This part frames the mouth of a robot's battery bay. It stands upright on the chassis floor. Sizes count from the floor's top face and the bay's middle, seen with the robot's left at positive x.

- The pack is 112 mm wide and stands from 31 to 117 mm high, with 2 mm of play at the sides and on top. A groove 14 wide and 8 deep runs along its top at x = 30.
- The pack must go in one way only, even when shoved with 200 N.
- A fuse block's nose, 15 × 31 mm, looks out at x = 74, 45 high.
- Two press-in receptacles of 12 mm hold the door's studs at x = ±73, 74 high. The door seats on the outer face.
- Two 2.5 mm leads pass at x = -50, 11 high.
- A charging block begins at x = 108.

500 a year are needed.

All these openings lie in one plane, so one laser-cut plate of 5 mm S235 holds them all. It is welded to floor and bay, and the receptacle holes are drilled afterwards. The plate is 176 mm wide and 128 mm high, which stays 20 mm clear of the charging block.

The mouth measures 116 × 90 mm, the pack plus 2 mm all round. A tooth 10 mm wide reaches 8 mm down from its upper edge at x = 30, into the pack's groove. Being off centre, it blocks a pack that is turned over or end for end. A 200 N shove at its tip gives 1,600 N mm on 10 × 5²/6 = 42 mm³, or 38 MPa.

The fuse window is 18 × 34 mm, which leaves 7 mm of steel to the mouth and 5 mm to the outer edge. A 12 mm wide slot, open at the floor, lets the leads through.

The model, in CadQuery:

```python
"""Battery gate. The bay's mouth: its tooth lets the pack in one way only, the fuses stand out through its small window, and the door seats on it.

Drawn flat, with its outer face at z = 0: x runs from the bay's middle to the robot's left, and y up from the ground, so that the chassis floor's top face is at y = 31."""

import cadquery as cq

DOOR_STUD = (73, 105)
FRAME_T = 6
PLATE = 5
BASE_Z = 25
FLOOR = BASE_Z + FRAME_T
BATTERY = (112, 320, 86)
BATTERY_Z = 62
BATTERY_PLAY = 2
BATTERY_KEY = (30, 10, 6)
GATE_W = 176
FUSE_AT = (74, 424)
FUSE_Z = 76
FUSE_WINDOW = (18, 34)
STRIP_LEAD_X = 50


def both_sides(points):
    return [*points, *[(-x, y) for x, y in points]]


def rounded_block(center, width, height, radius):
    """A block as thick as the plate, with its upright edges rounded."""
    return (
        cq.Workplane("XY")
        .center(*center)
        .rect(width, height)
        .extrude(PLATE)
        .edges("|Z")
        .fillet(radius)
    )


BATTERY_TOP, GATE_BAR, RECEPTACLE_D = BATTERY_Z + BATTERY[2], 11, 12
DOOR_STUDS = both_sides([DOOR_STUD])

x, width, depth = BATTERY_KEY
gate_h = BATTERY_TOP + GATE_BAR - FLOOR

gate = (
    cq.Workplane("XY")
    .center(0, FLOOR + gate_h / 2)
    .rect(GATE_W, gate_h)
    .extrude(PLATE)
    .edges("|Z")
    .edges(">Y")
    .fillet(10)
)
opening = rounded_block(
    (0, BATTERY_Z + BATTERY[2] / 2),
    BATTERY[0] + 2 * BATTERY_PLAY,
    BATTERY[2] + 2 * BATTERY_PLAY,
    6,
)
key = rounded_block((x, BATTERY_TOP), width, 2 * depth, 1.5)
fuse_window = rounded_block((FUSE_AT[0], FUSE_Z), *FUSE_WINDOW, 2.5)
receptacles = cq.Workplane("XY").pushPoints(DOOR_STUDS).circle(RECEPTACLE_D / 2).extrude(PLATE)
# the rear switch strip's leads pass here
lead_slot = cq.Workplane("XY").center(-STRIP_LEAD_X, FLOOR).slot2D(36, 12, 90).extrude(PLATE)

result = gate.cut(opening).union(key).cut(fuse_window).cut(receptacles).cut(lead_slot)
```
